A robot's quill is raised by a turning ball nut. This pulley drives that nut from a toothed belt. Heights run up from the nut's end face.

- Nut: Ø43.46 body, to be centred on; six M5 threads in its end face on a 35.5 mm circle, 8 mm deep.
- Quill: Ø25, slides through the middle.
- Belt: HTD 5M, 9 mm wide, its middle 5 mm up. The motor's pulley has 24 teeth, and the reduction is 1.5:1 without backlash.
- Above: a steel stop cap, Ø60 × 3, seated 10 mm up, with three M3 screws on a 44 mm circle from 30°. It must lie flat.
- Peak lift 640 N at 25 mm lead, so 2.5 N m; 2,700 rpm.
- Dry, under a cover.
- 500 a year.

The reduction gives 36 teeth, Ø56.2 over the tips. The pulley is turned from 6061-T6, which keeps its inertia low. At 5 mm pitch an end mill still reaches into the grooves. These are 2.06 mm deep, as deep as the belt's tooth is high, so the tooth seats without play.

A skirt reaches 4 mm down over the nut's body and centres the pulley. The same ring, at Ø60.2, is the belt's lower flange. There is no upper flange: the stop cap closes that side, and the teeth can be milled from the open end.

A 4 mm web lies on the nut's face. The six M5 heads, 5 mm high, sink into 6 mm pockets, so the cap lies flat above them. The Ø26 bore clears the quill by 0.5 mm all round. Three M3 threads between the pockets hold the cap.

The model, in CadQuery:

```python
"""Lift pulley. The nut's end face lies at z = 118, and z runs up."""

import math
import cadquery as cq

PITCH = {3: 0.5, 4: 0.7, 5: 0.8, 10: 1.5, 12: 1.75}
CLEAR = {3: 3.4, 4: 4.5, 5: 5.5}
COUNTERBORE = {4: 8, 5: 9.5}
SHORT_THREAD = 8
EDGE = 0.5  # lead-in chamfer
FLANK = 6  # angle of the flanks of teeth and grooves
LIFT_BELT = dict(pitch=5, width=9, line=0.57, groove=1.51, tip=0.45, depth=2.06, face=10, large=36, z=123)
BELT_ROOM = 0.5


def tips(belt, wheel):
    """Diameter over a pulley's teeth."""
    return round(belt[wheel] * belt["pitch"] / math.pi - 2 * belt["line"], 2)


CARRIER_Z = 73
CARRIER_T = 12
NUT_D = 43.5
PULLEY_SCREWS = dict(radius=17.75, startAngle=0, angle=360, count=6)
SCREW_NUT = (-22, 33)
PULLEY_BORE = 26
PULLEY_WEB = 4
CAP_SCREWS = dict(radius=22, startAngle=30, angle=360, count=3)
LIFT_BORE = 30


def drilled_depth(m, thread):
    return thread + 3 * PITCH[m]


def half_section(outside, inside, edge=EDGE):
    """Corners (r, z) of a turned piece from its steps (d, from, to), each outer corner chamfered."""
    corners = [(d / 2, z) for d, *ends in outside for z in ends]
    corners += [(d / 2, z) for d, *ends in inside for z in ends][::-1]
    points = []
    for a, b, c in zip(corners[-1:] + corners, corners, corners[1:] + corners[:1]):
        a, b, c = cq.Vector(a), cq.Vector(b), cq.Vector(c)
        cut = min(edge, (a - b).Length / 3, (c - b).Length / 3)
        sharp = (b - a).cross(c - b).z > 0
        points += [b + (p - b).normalized() * cut for p in (a, c)] if sharp else [b]
    return [(p.x, p.y) for p in points]


def tooth_gap(belt, wheel, z):
    """A pulley's groove on +x, from tip to tip: a round bottom, two straight flanks and two rounded tips."""
    outside, bottom, tip = tips(belt, wheel) / 2, belt["groove"], belt["tip"]
    angle = math.radians(FLANK)
    along = cq.Vector(math.cos(angle), math.sin(angle))
    across = cq.Vector(-math.sin(angle), math.cos(angle))
    root = cq.Vector(outside - belt["depth"], 0)
    low = root + cq.Vector(bottom, 0) + across * bottom
    start = low + across * tip
    flank = math.sqrt(start.dot(along) ** 2 + (outside + 0.02 - tip) ** 2 - start.Length ** 2) - start.dot(along)
    high, centre = low + along * flank, start + along * flank
    crest = centre + centre.normalized() * tip
    middle = centre + (crest + high - centre * 2).normalized() * tip
    return (
        cq.Workplane("XY", origin=(0, 0, z))
        .moveTo(crest.x, crest.y)
        .threePointArc((middle.x, middle.y), (high.x, high.y))
        .lineTo(low.x, low.y)
        .threePointArc((root.x, root.y), (low.x, -low.y))
        .lineTo(high.x, -high.y)
        .threePointArc((middle.x, -middle.y), (crest.x, -crest.y))
        .lineTo(crest.x + 1, -crest.y)
        .lineTo(crest.x + 1, crest.y)
        .close()
        .extrude(belt["face"])
    )


def tooth_gaps(belt, wheel, z):
    gap = tooth_gap(belt, wheel, z).val()
    return cq.Workplane("XY").polarArray(0, 0, 360, belt[wheel]).eachpoint(lambda loc: gap.moved(loc))


def tooth_face(belt):
    """The grooves start at the flange, which lies below the belt."""
    low = belt["z"] - belt["width"] / 2 - BELT_ROOM
    return low, low + belt["face"]


SCREW_NUT_Z = CARRIER_Z + CARRIER_T
LIFT_FACE = SCREW_NUT_Z + SCREW_NUT[1]
LIFT_TEETH = tooth_face(LIFT_BELT)
LIFT_SCREW_SEAT = LIFT_FACE + PULLEY_WEB
CAP_Z = LIFT_TEETH[1]
LIFT_PULLEY = ([(tips(LIFT_BELT, "large") + 4, LIFT_FACE - PULLEY_WEB, LIFT_TEETH[0]), (tips(LIFT_BELT, "large"), *LIFT_TEETH)],
               [(NUT_D, LIFT_FACE - PULLEY_WEB, LIFT_FACE), (PULLEY_BORE, LIFT_FACE, LIFT_SCREW_SEAT), (LIFT_BORE, LIFT_SCREW_SEAT, CAP_Z)])

pulley = (
    cq.Workplane("XZ")
    .polyline(half_section(*LIFT_PULLEY))
    .close()
    .revolve(360, (0, 0, 0), (0, 1, 0))
    .cut(tooth_gaps(LIFT_BELT, "large", LIFT_TEETH[0]))
)
pulley = (
    pulley.faces(">Z")
    .workplane(origin=(0, 0, CAP_Z))
    .polarArray(**PULLEY_SCREWS)
    .cboreHole(CLEAR[5], COUNTERBORE[5], CAP_Z - LIFT_SCREW_SEAT)
    .polarArray(**CAP_SCREWS)
    .hole(3, SHORT_THREAD)
    .polarArray(**CAP_SCREWS)
    .hole(3 - PITCH[3], drilled_depth(3, SHORT_THREAD))
)

result = pulley
```
